Design the output-side half of an air actuator's housing, 20,000 a year. Heights run from the seam, angles from the top, anticlockwise as seen from the output end. A vane sweeps a 33.6 mm bore to height 18, with 2.5 mm corners. Beyond lie a sealing ring's 19.4 mm bore, an 8 mm shaft's 19 × 6 mm bearing from height 20, and an 11 mm wiper. A fixed divider, with its seal in the middle, closes the bore above the vane's 180-degree swing; its two 4 mm pins, 11.1 mm either side and 7.3 mm above the axis, end at height 22.5. The mating half has a 53 mm recess, 2 mm deep, and is joined by a 36 × 1 mm O-ring, a 3 mm dowel (radius 23, 120 degrees) and three M4 screws with nuts (radius 22.5; 60, 180, 300 degrees). Brackets need M4 × 8 threads (radius 23; 0, 120, 240 degrees) at height 28 and a 17 × 3.3 mm boss. An M5 port enters at 16 degrees, height 6.5. Air reaches 8 bar; bearing and pins take 490 and 400 N.

At 20,000 a year a die pays, so this is an A380 casting with 0.3 mm of stock on its working faces. Spigot, bore, ring bore and bearing seat all open toward the joint, so one chucking turns them in line. The bearing passes through the 19.4 mm bore to its 18.99 mm seat, which grips it.

Cored cells leave 3 mm round the bore, where 8 bar makes only 0.8 × 16.8 / 3 = 4.5 MPa. Ribs between the cells carry the screws, threads and port. The spigot has 0.03 mm of play in the other half's recess. The bore's edge has no chamfer, which would lead air under the vane's seal.

A groove 0.75 mm deep squeezes the O-ring by a quarter. Hexagonal pockets, 7.2 mm across flats, keep the nuts from turning. A 1 mm airway from the port throttles the air. The boss is undercut at its root, so that a sharp-edged bracket lies flat.

CAD program (build123d, mm):

```python
"""Front half."""

from math import cos, radians, sin, tan
from build123d import *

BODY_R = 28  # at the seam
HALF = 28  # seam to mounting face
DRAFT = 1
SEAM, SEAM_GAP = 0.2, 0.05  # each rim is chamfered, and stands back so that the joint faces close first
CROWN_Z, CROWN_R = 22.4, 25  # the barrel eases in toward the rim
RIM_R, RIM_Z, RIM_ROUND = 27.3, 24.7, 0.5
DOME_Z = 27.5  # top of the domed end face, beside the band
DOME_BEND = (20, 26.7, 75)  # radius and height at which its two slopes meet, and the arc between them
BAND_R, BAND_W, BAND_DRAFT = 28.8, 25.2, 2
PAD_W, PAD_IN, PAD_BULGE, PAD_DRAFT = 8.8, 17, 0.6, 8
PAD_ANGLES = (120, 240)
PAD_INSET = 0.05  # a pad's outside carries the barrel on, this far under it
FRONT_BOSS_D, BOSS_H = 17, 3.3
BOSS_UNDERCUT, BOSS_UNDERCUT_W = 0.3, 1.2  # round the root, so that a sharp-edged flange lies flat
WIPER_SEAT_D, WIPER_SEAT_H = 11, 2
WIPER_GROOVE_D, WIPER_GROOVE_W = 11.8, 0.7  # takes the wiper's bead
EDGE_ROUND, CHAMFER, LEAD_IN = 0.6, 0.4, 0.3
MOUNT_R, MOUNT_ANGLES = 23, (0, *PAD_ANGLES)
MOUNT_D, MOUNT_PITCH, MOUNT_SINK = 4, 0.7, 4.4
MOUNT_DEPTH, MOUNT_DRILLED = 8, 10
PORT_ANGLE, PORT_Z = 16, 6.5
PORT_SEAT_D, PORT_SEAT_R = 9.5, 28.2
PORT_D, PORT_PITCH, PORT_SINK = 5, 0.8, 5.4
PORT_DEPTH, PORT_DRILLED = 5, 6.3
AIRWAY_D = 1  # a fixed throttle, which spares the stops when no flow control is fitted
SCREW_R, SCREW_ANGLES = 22.5, (60, 180, 300)
SCREW_HOLE = 4.5
POCKET_AF, POCKET_ROUND, NUT_SEAT_Z = 7.2, 0.5, 22.3
BORE_R, HUB_R = 16.8, 9.7
CHAMBER_Z, CORNER_R = 18, 2.5
MOUTH_ROUND = 0.2  # where the hub's sealing ring enters the end wall
SPIGOT_D, SPIGOT_PLAY, SPIGOT_H = 53, 0.03, 2  # H6/g6, turned in one chucking with the chamber
ORING_ID, ORING_CORD, GROOVE_W, GROOVE_H = 36, 1, 1.35, 0.75  # joint seal
DOWEL_IN = 5
DOWEL_ANGLE = PAD_ANGLES[0]
DOWEL_PRESS, DOWEL_SLIP = 2.98, 3.2  # loose in the rear half, so that it can't fight the spigot
PILOT_D, PILOT_PAST, SPOT_D = 2.8, 1, 6.35  # drilled ahead of the reamer
BEARING_D = 19
BEARING_W = 6
BEARING_Z, BEARING_SEAT_D, SEAT_LEAD = 20, 18.99, 0.5  # 19 M6, which grips the outer ring
RELIEF_D, RELIEF_H, THROAT_D = 17, 0.3, 9.5  # the shoulder touches the outer ring only
STOCK, CORE_DRAFT, CELL_DRAFT, SPIGOT_DRAFT = 0.3, 2, 1.4, 7
CELL_R0, CELL_R1, CELL_DEPTH, CELL_ROUND = 19.8, 25.5, 23, 1.5  # cells between the ribs
SCREW_RIB, MOUNT_RIB = 9.6, 5.6
PORT_RIB_IN, PORT_RIB_OUT = 4.2, 9  # narrow round the airway, wide round the thread
TOP_CELL_DEPTH, TOP_STEP_W = 15.5, 8  # the cell over the top stops short of the mounting thread
DIMPLE_R, DIMPLE_W, DIMPLE_Z = 13.4, 4, 24.5  # in the end wall
DIMPLE_FROM, DIMPLE_ARC = 21, 9  # between the divider's seal and its pins
SCREW_CORE_D, PIN_CORE_D, MOUNT_CORE_D, CORE_TIP = 4.2, 3.5, 3, 1  # cored ahead of the drills
BLADE_R = 14.5
PIN_X = 11.1
PIN_Y = 7.3
PIN_HOLE_D, PIN_HOLE_H = 4.1, 4.8
BOSS_Z, SHOULDER_Z = HALF + BOSS_H, BEARING_Z + BEARING_W
FRONT_WIPER_Z = BOSS_Z - WIPER_SEAT_H
GROOVE_R = ORING_ID / 2 + ORING_CORD
DOWEL_DEPTH = DOWEL_IN + LEAD_IN
PIN_PLACES = [(-PIN_X, PIN_Y), (PIN_X, PIN_Y)]
FRONT_JOINT_Z = -SPIGOT_H
PORT_AXIS = Vector(-sin(radians(PORT_ANGLE)), cos(radians(PORT_ANGLE)), 0)
UP = (Align.CENTER, Align.CENTER, Align.MIN)


def slope(angle):
    return tan(radians(angle))


def around(radius, angles, z=0):
    """Places on a circle, by their angle from the top; each has its Y outward."""
    return [Rot(0, 0, a) * Pos(0, radius, z) for a in angles]


def section(*points):
    """Half section about Z from (radius, z) points; a third number rounds that corner."""
    with BuildSketch(Plane.XZ) as half:
        Polygon(*[p[:2] for p in points], align=None)
        for r, z, *corner in points:
            if corner:
                fillet(half.vertices().sort_by_distance((r, z, 0))[0], corner[0])
    return half.sketch


def blind_hole(d, depth, drill, drilled, sink):
    """Cutter for a drilled, tapped or reamed hole that runs from z = 0 down: countersink, full size, drilling and its point."""
    with BuildPart() as hole:
        step = [(drill / 2, -depth), (d / 2, -depth)] if drill < d else []
        revolve(section((0, -drilled - drill / 2 / slope(59)), (drill / 2, -drilled), *step, (d / 2, (d - sink) / 2), (sink / 2, 0), (0, 0)), Axis.Z)
    return hole.part


def plain_hole(d, depth):
    """Cutter for a flat-ended hole with a lead-in, which runs from z = 0 up."""
    with BuildPart() as hole:
        revolve(section((0, -CORNER_R), (SPOT_D / 2, -CORNER_R), (SPOT_D / 2, LEAD_IN - (SPOT_D - d) / 2), (d / 2, LEAD_IN), (d / 2, depth),
                        (0, depth)), Axis.Z)
    return hole.part


def band():
    """The raised band that runs along the top and down the end face, round the boss."""
    top = HALF + STOCK
    with BuildPart() as part:
        with BuildSketch(Plane.XY.offset(top)):
            with Locations((0, BAND_R)):
                SlotCenterToCenter(2 * BAND_R, BAND_W, rotation=90)
        extrude(amount=-top - STOCK, taper=-BAND_DRAFT)
        revolve(section((0, -STOCK), (BAND_R, -STOCK), (BAND_R - top * slope(DRAFT), top), (0, top)), Axis.Z, mode=Mode.INTERSECT)
        fillet([e for e in part.edges() if e.center().Z > 1 and (e.center().Y > PAD_IN or e.center().Z > HALF)], EDGE_ROUND)
    return part.part


def pad():
    """A mounting pad, which brings the domed end face back to the mounting plane."""
    top, flush = HALF + STOCK, BODY_R - PAD_INSET
    with BuildPart() as part:
        with BuildSketch(Plane.XY.offset(top)):
            with BuildLine():
                Polyline((PAD_W / 2, PAD_IN), (PAD_W / 2, BAND_R), (-PAD_W / 2, BAND_R), (-PAD_W / 2, PAD_IN))
                ThreePointArc((-PAD_W / 2, PAD_IN), (0, PAD_IN - PAD_BULGE), (PAD_W / 2, PAD_IN))
            make_face()
        extrude(amount=CROWN_Z - top, taper=-PAD_DRAFT)
        revolve(section((0, 0), (flush, 0), (flush - top * slope(DRAFT), top), (0, top)), Axis.Z, mode=Mode.INTERSECT)
        fillet([e for e in part.edges() if e.center().Z > RIM_Z], EDGE_ROUND)
    return part.part


def cells(face_z):
    """Cores that enter from the joint face, between the ribs that carry screws, dowel and port."""
    with BuildPart() as cores:
        with BuildSketch(Plane.XY.offset(face_z)) as plan:
            Circle(CELL_R1)
            Circle(CELL_R0, mode=Mode.SUBTRACT)
            for angles, width in ((SCREW_ANGLES, SCREW_RIB), (PAD_ANGLES, MOUNT_RIB)):
                with Locations(*around(MOUNT_R, angles)):
                    Rectangle(width, BORE_R, mode=Mode.SUBTRACT)
            near, far = CELL_R0 - 1, CELL_R1 + 1
            Polygon((PORT_RIB_IN / 2, near), (PORT_RIB_OUT / 2, far), (-PORT_RIB_OUT / 2, far), (-PORT_RIB_IN / 2, near),
                    align=None, rotation=PORT_ANGLE, mode=Mode.SUBTRACT)
            fillet(plan.vertices(), CELL_ROUND)
        extrude(amount=CELL_DEPTH - face_z, taper=CELL_DRAFT)
        # The top cell steps back round the mounting thread
        with BuildSketch(Plane.XY.offset(TOP_CELL_DEPTH)):
            with Locations((MOUNT_RIB / 2 - TOP_STEP_W / 2, MOUNT_R)):
                Rectangle(TOP_STEP_W, BORE_R)
        extrude(amount=CELL_DEPTH, taper=-CORE_DRAFT, mode=Mode.SUBTRACT)
        riser = cores.edges().filter_by(GeomType.LINE).filter_by_position(Axis.X, MOUNT_RIB / 2 - 1, MOUNT_RIB / 2 + 1)
        fillet(riser.filter_by_position(Axis.Z, TOP_CELL_DEPTH - 1, HALF), 2 * EDGE_ROUND)
        fillet(cores.edges().group_by(Axis.Z)[-1], EDGE_ROUND)
        # Dimples in the chamber's end wall, where the vane never comes
        with BuildSketch(Plane.XY.offset(CHAMBER_Z - CORNER_R)):
            for start in (90 + DIMPLE_FROM, 90 - DIMPLE_FROM - DIMPLE_ARC):
                with BuildLine(mode=Mode.PRIVATE):
                    arc = CenterArc((0, 0), DIMPLE_R, start, DIMPLE_ARC)
                SlotArc(arc, DIMPLE_W)
        extrude(amount=DIMPLE_Z - CHAMBER_Z + CORNER_R, taper=CORE_DRAFT)
        fillet(cores.edges().group_by(Axis.Z)[-1], EDGE_ROUND)
    return cores.part


def casting(boss_d, seat_z, joint_z):
    """A housing half as it leaves the die, with stock on the joint face, in the bores, and on boss and mounting plane."""
    lean, plane_z, top_z, boss_r = slope(CORE_DRAFT), HALF + STOCK, BOSS_Z + STOCK, boss_d / 2 + STOCK
    face_z, floor_z, step_z, relief_z = joint_z - STOCK, CHAMBER_Z - STOCK, SHOULDER_Z - STOCK, SHOULDER_Z + RELIEF_H
    bore_r, seat_r, throat_r = BORE_R - STOCK, BEARING_D / 2 - STOCK, THROAT_D / 2 - STOCK
    with BuildPart() as half:
        # Barrel and domed end face
        revolve(section((0, -STOCK), (BODY_R, -STOCK), (BODY_R - CROWN_Z * slope(DRAFT), CROWN_Z, CROWN_R), (RIM_R, RIM_Z, RIM_ROUND),
                        DOME_BEND, (BAND_W / 2, DOME_Z), (0, DOME_Z)), Axis.Z)
        add(band())
        with Locations(*around(0, PAD_ANGLES)):
            add(pad())
        # Boss
        revolve(section((0, HALF), (boss_r + 1, HALF), (boss_r + 1, plane_z), (boss_r + BOSS_H * lean, plane_z, EDGE_ROUND), (boss_r, top_z, EDGE_ROUND),
                        (0, top_z)), Axis.Z)
        # Spigot, or the recess that takes it
        with BuildSketch(Plane.XY.offset(face_z)):
            Circle(SPIGOT_D / 2 + (STOCK if joint_z < 0 else -STOCK - SPIGOT_H * slope(SPIGOT_DRAFT)))
        extrude(amount=-joint_z, taper=-SPIGOT_DRAFT, mode=Mode.ADD if joint_z < 0 else Mode.SUBTRACT)
        # Cored chamber, bearing seat, relief and shaft hole
        revolve(section((0, face_z), (bore_r, face_z), (bore_r - (floor_z - face_z) * slope(CELL_DRAFT), floor_z, CORNER_R - 2 * STOCK), (HUB_R - STOCK, floor_z),
                        (HUB_R - 1.5 * STOCK, BEARING_Z - 2 * STOCK), (seat_r, BEARING_Z - STOCK), (seat_r - BEARING_W * lean, step_z),
                        (RELIEF_D / 2, step_z), (RELIEF_D / 2 - STOCK / 3, relief_z), (throat_r, relief_z),
                        (throat_r - BOSS_H * lean, top_z), (0, top_z)), Axis.Z, mode=Mode.SUBTRACT)
        add(cells(face_z), mode=Mode.SUBTRACT)
        # Cored leads of the pin holes, screw holes and mounting threads
        with BuildPart(mode=Mode.PRIVATE) as lead:
            end_z = floor_z + PIN_HOLE_H
            revolve(section((0, floor_z - CORNER_R), (PIN_CORE_D / 2 + CORNER_R * lean, floor_z - CORNER_R),
                            (PIN_CORE_D / 2 - PIN_HOLE_H * lean, end_z, CORE_TIP), (0, end_z)), Axis.Z)
        with Locations(*PIN_PLACES):
            add(lead.part, mode=Mode.SUBTRACT)
        with BuildSketch(Plane.XY.offset(face_z)):
            with Locations(*around(SCREW_R, SCREW_ANGLES)):
                Circle(SCREW_CORE_D / 2)
        extrude(amount=seat_z - face_z, taper=CORE_DRAFT, mode=Mode.SUBTRACT)
        with BuildPart(mode=Mode.PRIVATE) as pin:
            revolve(section((0, -MOUNT_DRILLED), (MOUNT_CORE_D / 2 - MOUNT_DRILLED * lean, -MOUNT_DRILLED, CORE_TIP), (MOUNT_CORE_D / 2, 0), (0, 0)), Axis.Z)
        with Locations(*around(MOUNT_R, MOUNT_ANGLES, plane_z)):
            add(pin.part, mode=Mode.SUBTRACT)
        # Hexagonal pockets for nuts or screw heads
        with BuildSketch(Plane.XY.offset(seat_z)) as pockets:
            with Locations(*around(SCREW_R, SCREW_ANGLES)):
                RegularPolygon(POCKET_AF / 2, 6, major_radius=False)
            fillet(pockets.vertices(), POCKET_ROUND)
        extrude(amount=HALF - seat_z, taper=-CORE_DRAFT, mode=Mode.SUBTRACT)
    return half.part


def joint_line(joint_z):
    """Half section of the joint, from the rim inward: the spigot, or the recess that takes it."""
    if joint_z < 0:
        r = (SPIGOT_D - SPIGOT_PLAY) / 2
        step = [(r, SEAM_GAP), (r, joint_z + LEAD_IN), (r - LEAD_IN, joint_z)]
    else:
        r = SPIGOT_D / 2
        step = [(r + LEAD_IN, SEAM_GAP), (r, SEAM_GAP + LEAD_IN), (r, joint_z)]
    return [(BODY_R, SEAM), (BODY_R - SEAM + SEAM_GAP, SEAM_GAP), *step]


def housing_half(boss_d, seat_z, wiper_z, joint_z):
    """The machining that both halves share."""
    boss_r, beyond, face_z, before = boss_d / 2, BAND_R + 1, wiper_z + WIPER_SEAT_H, -SPIGOT_H - 1
    seat_r, wiper_r, groove_r, groove_z = BEARING_SEAT_D / 2, WIPER_SEAT_D / 2, WIPER_GROOVE_D / 2, wiper_z + WIPER_GROOVE_W
    with BuildPart() as half:
        add(casting(boss_d, seat_z, joint_z))
        # Joint, chamber, bore for the hub's sealing ring, bearing seat and wiper seat
        revolve(section((0, before), (beyond, before), (beyond, SEAM), *joint_line(joint_z), (BORE_R, joint_z),
                        (BORE_R, CHAMBER_Z, CORNER_R), (HUB_R, CHAMBER_Z, MOUTH_ROUND), (HUB_R, BEARING_Z - SEAT_LEAD),
                        (seat_r, BEARING_Z), (seat_r, SHOULDER_Z), (THROAT_D / 2, SHOULDER_Z),
                        (THROAT_D / 2, wiper_z), (groove_r, wiper_z), (groove_r, groove_z), (wiper_r, groove_z), (wiper_r, face_z - LEAD_IN),
                        (wiper_r + LEAD_IN, face_z), (0, face_z)), Axis.Z, mode=Mode.SUBTRACT)
        # Centring boss with its undercut, and mounting plane
        root_r = boss_r - BOSS_UNDERCUT
        revolve(section((0, BOSS_Z), (boss_r - CHAMFER, BOSS_Z), (boss_r, BOSS_Z - CHAMFER), (boss_r, HALF + BOSS_UNDERCUT_W),
                        (root_r, HALF + BOSS_UNDERCUT_W / 2), (root_r, HALF, BOSS_UNDERCUT), (beyond, HALF),
                        (beyond, BOSS_Z + 1), (0, BOSS_Z + 1)), Axis.Z, mode=Mode.SUBTRACT)
        # Screw holes and mounting threads
        with Locations(*around(SCREW_R, SCREW_ANGLES, joint_z)):
            add(plain_hole(SCREW_HOLE, seat_z - joint_z), mode=Mode.SUBTRACT)
        with Locations(*around(MOUNT_R, MOUNT_ANGLES, HALF)):
            add(blind_hole(MOUNT_D, MOUNT_DEPTH, MOUNT_D - MOUNT_PITCH, MOUNT_DRILLED, MOUNT_SINK), mode=Mode.SUBTRACT)
        # Holes for the divider's pins
        with Locations((0, 0, CHAMBER_Z)), Locations(*PIN_PLACES):
            add(plain_hole(PIN_HOLE_D, PIN_HOLE_H), mode=Mode.SUBTRACT)
        # Air port: seat, thread and the airway into the chamber
        with Locations(Plane(PORT_AXIS * PORT_SEAT_R + (0, 0, PORT_Z), z_dir=PORT_AXIS)):
            Cylinder(PORT_SEAT_D / 2, 2, align=UP, mode=Mode.SUBTRACT)
            add(blind_hole(PORT_D, PORT_DEPTH, PORT_D - PORT_PITCH, PORT_DRILLED, PORT_SINK), mode=Mode.SUBTRACT)
            Cylinder(AIRWAY_D / 2, PORT_SEAT_R - BLADE_R, rotation=(180, 0, 0), align=UP, mode=Mode.SUBTRACT)
    return half.part


with BuildPart() as half:
    add(housing_half(FRONT_BOSS_D, NUT_SEAT_Z, FRONT_WIPER_Z, FRONT_JOINT_Z))
    # Reamed hole for the dowel
    with Locations(*around(MOUNT_R, [DOWEL_ANGLE], FRONT_JOINT_Z)):
        add(blind_hole(DOWEL_PRESS, DOWEL_DEPTH, PILOT_D, DOWEL_DEPTH + PILOT_PAST, DOWEL_SLIP + 2 * LEAD_IN), rotation=(180, 0, 0), mode=Mode.SUBTRACT)
    # Groove for the joint seal
    with BuildSketch(Plane.XY.offset(FRONT_JOINT_Z)):
        Circle(GROOVE_R)
        Circle(GROOVE_R - GROOVE_W, mode=Mode.SUBTRACT)
    extrude(amount=GROOVE_H, mode=Mode.SUBTRACT)

result = half.part
```
